Inside a robot thumb, two flat steel links hang side by side on one fixed steel pin, 2 mm across. Each link is 1.2 mm thick, with its middle 6 mm from the thumb's centre plane. Nothing on the pin stops them from sliding toward each other, and then they would jam in their slots. Design the part that keeps them apart.

The links turn about 62° on the pin as the thumb bends, and must stay free. The part carries no load beyond their light sideways push. A 12 mm motor lies in the thumb between the links; at full bend its case comes to 2.66 mm from the pin's axis. The pin is pushed in from the side as the last step, so your part is held in place by tweezers while it is threaded. Grease is present. One per hand, 1,500 a year.

The space between the links' inner faces is 2 × 6 - 1.2 = 10.8 mm. A loose tube on the pin, 10.7 mm long, fills it and leaves 0.1 mm, so the links cannot wander and are not pinched.

The load is negligible, so the choice of material is about cutting and rubbing. Free-cutting brass turns quickly in one go from bar, and its ends run well against steel links.

The outside is 3.6 mm. That gives the ends enough face for the links to rest on. Its radius of 1.8 mm stays 0.86 mm clear of the motor at full bend.

The bore is 2.1 mm. With 0.1 mm of play the pin finds its way through while the tube is held in tweezers, and a loose fit does no harm here, as the spacer guides nothing. Small chamfers of 0.2 mm on the outer edges take off the burr without using up the end faces.

The part in CadQuery (millimetres):

```python
"""Link spacer."""

import cadquery as cq

PIN_D = 2
LINK_T = 1.2
PUSH_X = 6
LEAD_IN = 0.3  # edge chamfer where no other is given; the spacer's is 0.2


def turn(profile):
    """The solid that (radius, z) points give about Z."""
    return cq.Workplane("XZ").polyline(profile).close().revolve(360, (0, 0, 0), (0, 1, 0))


def chamfered(d, length, edge=LEAD_IN, bore=0.0):
    """The profile of a pin or bush that stands on z = 0."""
    return [(bore / 2, 0), (d / 2 - edge, 0), (d / 2, edge), (d / 2, length - edge), (d / 2 - edge, length), (bore / 2, length)]


SPACER_PROFILE = chamfered(3.6, 2 * PUSH_X - LINK_T - 0.1, 0.2, PIN_D + 0.1)

result = turn(SPACER_PROFILE)
```
